- Needed: 12 a year, to support the free end of a gear pinion that otherwise overhangs from its gearmotor.
- Datum: axle centre on the outer face of the motor wall; x toward the pinion, z away from the wall.
- Pinion: axis at x 31.5, 33 mm over the teeth, which end at z 10.8; an 11.5 mm collar goes on to z 11.2. Beyond it a 9 mm journal carries a 9 x 17 x 5 bearing.
- The pinion drives an internal gear round the axle, 45.2 mm radius to the tooth tips, from z 2.2 to 12.2.
- The wall is 5 mm thick and can be reached from behind. A rim 1.5 mm high stands round its outer face, 88 mm across inside.
- A reducer begins at z 17, but its hub, 20.9 mm across on the axle, starts at z 12.3, and two of its screw heads, 5.5 mm across, start at z 14. The heads lie at x 26.8, 15.5 mm to either side. The pocket round the pinion is 52 mm wide.
- Tooth force 500 N at peak; about two thirds of it comes to this bearing.
- Greased, closed space.

The support has to reach over the pinion and come down to the wall inside the ring of teeth. Only two small spaces are free, one on each side of the pinion. I put an 8 mm post in each, at x 33.8 and 21.2 mm to either side. They clear the pinion by 0.8 mm, the internal gear by 1.3 mm and the wall's rim by only 0.1 mm.

A bar 5.6 mm thick joins the posts and swells to 23 mm round the bearing. It ends at z 16.8, just under the reducer. It passes 0.4 mm over the pinion's teeth and 0.2 mm beside the reducer's two screw heads. Because of the rim and these heads, posts and bar are milled to within 0.05 mm. The seat is 16.99 mm for a light press, with a 15 mm hole behind it that leaves a lip to stop the outer ring.

The bearing's share, 335 N at 13.7 mm above the wall, bends each tapped post to about 50 MPa, so 6061 is enough. It is milled from plate with the posts up, and the seat is bored in the same set-up so that it stays true to them. M4 screws come through the wall from behind.

The model, in build123d:

```python
"""Pinion bridge. z runs along the axle, and the brief's z = 0, the motor wall's outer face, lies at WALL_Z."""

import functools
from build123d import *

WALL_Z = 91
GEAR_MODULE = 1.5
PINION_TEETH = 20
RING_TEETH = 62
PINION_X = GEAR_MODULE * (RING_TEETH - PINION_TEETH) / 2
PINION_Z = 91.7
PINION_LONG = 10.5
PINION_BEARING, BRIDGE_D, BRIDGE_TOP, BRIDGE_WIDE, BRIDGE_POST = (9, 17, 5), 23, 107.8, 8, (33.8, 21.2)  # 689
PRESS = 0.02
METRIC = {2: (0.4, 2.4), 3: (0.5, 3.4), 4: (0.7, 4.5), 5: (0.8, 5.5), 6: (1, 6.6)}
UP, DOWN = (0, 0, 1), (0, 0, -1)
ON_FLOOR = (Align.CENTER, Align.CENTER, Align.MIN)
CUT = Mode.SUBTRACT


def facing(at, way=UP):
    """A place on a face; way points out of the metal, as a screw's head does."""
    return Plane(origin=at, z_dir=way).location


def on_face(points, z, way=UP):
    return [facing((x, y, z), way) for x, y in points]


def half_section(points):
    """The face that is revolved about z, from corners (diameter, z) or (diameter, z, chamfer)."""
    spots, outline = [Vector(p[0] / 2, 0, p[1]) for p in points], []
    for k, p in enumerate(points):
        near = (spots[k - 1], spots[(k + 1) % len(spots)])
        outline += [spots[k] + (n - spots[k]).normalized() * p[2] for n in near] if len(p) > 2 else [spots[k]]
    return Face(Wire.make_polygon(outline))


def boss(d, z0, z1, at=((0, 0),), mode=Mode.ADD):
    with Locations(*[(x, y, z0) for x, y in at]):
        Cylinder(d / 2, z1 - z0, align=ON_FLOOR, mode=mode)


def shaped_hole(places, points):
    with Locations(*places):
        add(Solid.revolve(half_section(points), 360, Axis.Z), mode=CUT)


def tapped_hole(places, size, depth):
    """A blind thread; the drill goes three pitches further."""
    core, floor = size - METRIC[size][0], depth + 3 * METRIC[size][0]
    shaped_hole(places, [(0, 0), (size, 0), (size, -depth), (core, -depth), (core, -floor), (0, -floor - 0.3 * core)])


BRIDGE_HOLES = [(BRIDGE_POST[0], j * BRIDGE_POST[1]) for j in (-1, 1)]
BRIDGE_Z = PINION_Z + PINION_LONG
BRIDGE_SEAT = PINION_BEARING[1] - PRESS / 2


@functools.cache
def make_pinion_bridge():  # its bearing takes two thirds of the tooth force off the gearhead
    with BuildPart() as bridge:
        with BuildSketch(Plane.XY.offset(BRIDGE_Z)) as flat:
            with Locations((BRIDGE_POST[0], 0)):
                SlotCenterToCenter(2 * BRIDGE_POST[1], BRIDGE_WIDE, rotation=90)
            with Locations((PINION_X, 0)):
                Circle(BRIDGE_D / 2)
            fillet(flat.vertices().filter_by(lambda v: 1 < abs(v.Y) < BRIDGE_D / 2), 3.3)
        extrude(amount=BRIDGE_TOP - BRIDGE_Z)
        boss(BRIDGE_WIDE, WALL_Z, BRIDGE_Z, BRIDGE_HOLES)
        boss(BRIDGE_SEAT, BRIDGE_Z, BRIDGE_Z + PINION_BEARING[2], [(PINION_X, 0)], CUT)
        boss(PINION_BEARING[1] - 2, BRIDGE_Z, BRIDGE_TOP, [(PINION_X, 0)], CUT)
        tapped_hole(on_face(BRIDGE_HOLES, WALL_Z, DOWN), 4, 8.5)
    return bridge.part


result = make_pinion_bridge()
```
